A cabinet door has to keep out fine carbon dust that conducts electricity. The door is a ribbed sheet, 760 mm square. It closes on a painted lip, 30 mm wide, round an opening of 700 × 700 mm; on the left and right the outer 7.5 mm of the lip are the round of its bend, so only 22.5 mm lie flat there. Only four M6 screws hold it, at ±361 mm across and ±350 mm up from the centre, and round each stands a spacer sleeve, 12 mm across, that stops the door 4 mm off the lip. Design the seal for that gap; it must stay in place while the door is off. Ten cabinets are built a year.

Four screws can't squeeze a hard rubber over nearly 3 m of lip, so the seal must be soft: closed-cell foam, which also lets no dust through its body. At 6 mm thick it is squeezed by a third when the door meets the sleeves, enough to take up waves in the sheet.

The sleeves stand in the sealing band itself. I make the band 22 mm wide and give it four 12.2 mm holes, so nearly 5 mm of foam passes on each side of a sleeve and no dust gets in along the screws. The inside edge follows the opening, and the outside, 744 mm, stays 8 mm within the door's edge and 0.5 mm short of the lip's bends.

It is one closed frame, laser-cut from sheet, because joints at the corners would be the first places to leak. An adhesive back holds it on the lip.

CAD program (CadQuery, mm):

```python
"""Door gasket."""

import cadquery as cq

# A sheet enclosure: x across, y up, z from its back to its door.
CABINET = (760, 760, 300)
CASE_LIP = 30
DOOR_GASKET = (22, 6)
DOOR_SPACER = (12, 6.4, 4)


def oblong(w, h, t, radius):
    return cq.Workplane("XY").box(w, h, t, centered=(True, True, False)).edges("|Z").fillet(radius)


(width, t), w, h = DOOR_GASKET, CABINET[0] - 2 * CASE_LIP, CABINET[1] - 2 * CASE_LIP
gasket = (
    oblong(w + 2 * width, h + 2 * width, t, 5)
    .cut(oblong(w, h, t, 3))
    .faces(">Z")
    .workplane(origin=(0, 0, 0))
    .rarray(CABINET[0] - 2 * 19, CABINET[1] - 2 * 30, 2, 2)
    .hole(DOOR_SPACER[0] + 0.2)
)

result = gasket
```
